- Sits on a soft piston seal inside a pipette's shaft, passes a spring's force on to it and keeps the piston straight.
- Datum: the seal's flat upper face, 8.4 across, with a countersunk hole 4.9 wide.
- Shaft's bore: 8.5, widening slowly upwards. The part is dropped in from above and must follow the seal down as it creeps.
- Piston: 4.00, polished steel, sliding 22 mm through the part.
- Spring: 7.9 outside, 6.8 inside, standing on the part with 3 to 6 N.
- The piston's head comes down to 10 above the datum.
- Steam at 121 °C for 20 min, many times; light grease on the piston.
- Needed: 20,000 a year.

Six newtons is a small load, so the material is chosen for steam and sliding. PP does both and is cheap to mould.

A rim 8.42 mm across and 1.5 mm thick covers the seal and seats the spring. It has 0.08 mm of play in the shaft, so it stays centred yet can sink after the seal. Above it a hub stands inside the spring, 6.4 mm wide and tapering to 6.2 mm, clear of the coils.

The hub brings the height to 6 mm, one and a half piston diameters of guidance, and stays 4 mm below the piston's head at its lowest. The bore is 4.1 mm, 0.05 mm a side, and opens a little at the bottom.

The rim fits too closely for a gate mark on its edge. One side therefore has a flat 0.6 mm deep, and the gate's vestige stays within the circle.

The part in OpenSCAD (millimetres):

```openscad
// Seal retainer.

$fn = 96;

GATE_FLAT = 0.6;  // sinks a gate's vestige below a rim that fits or slides
BARREL_D = 8.5;
RETAINER_T = 1.5;
RETAINER_H = 6;
RETAINER_D = BARREL_D - 0.08;
PISTON_D = 4;
HUB_D = 6.4;

bore = PISTON_D / 2 + 0.05;
rim = RETAINER_D / 2;
eps = 0.01;

module retainer() {
    difference() {
        rotate_extrude()
            polygon([
                [bore + 0.05, 0],
                [rim, 0],
                [rim, RETAINER_T],
                [HUB_D / 2, RETAINER_T],
                [HUB_D / 2 - 0.1, RETAINER_H],
                [bore, RETAINER_H]
            ]);

        // gate flat
        translate([rim - GATE_FLAT, -rim, -eps])
            cube([GATE_FLAT + eps, 2 * rim, RETAINER_T + 2 * eps]);
    }
}

retainer();
```
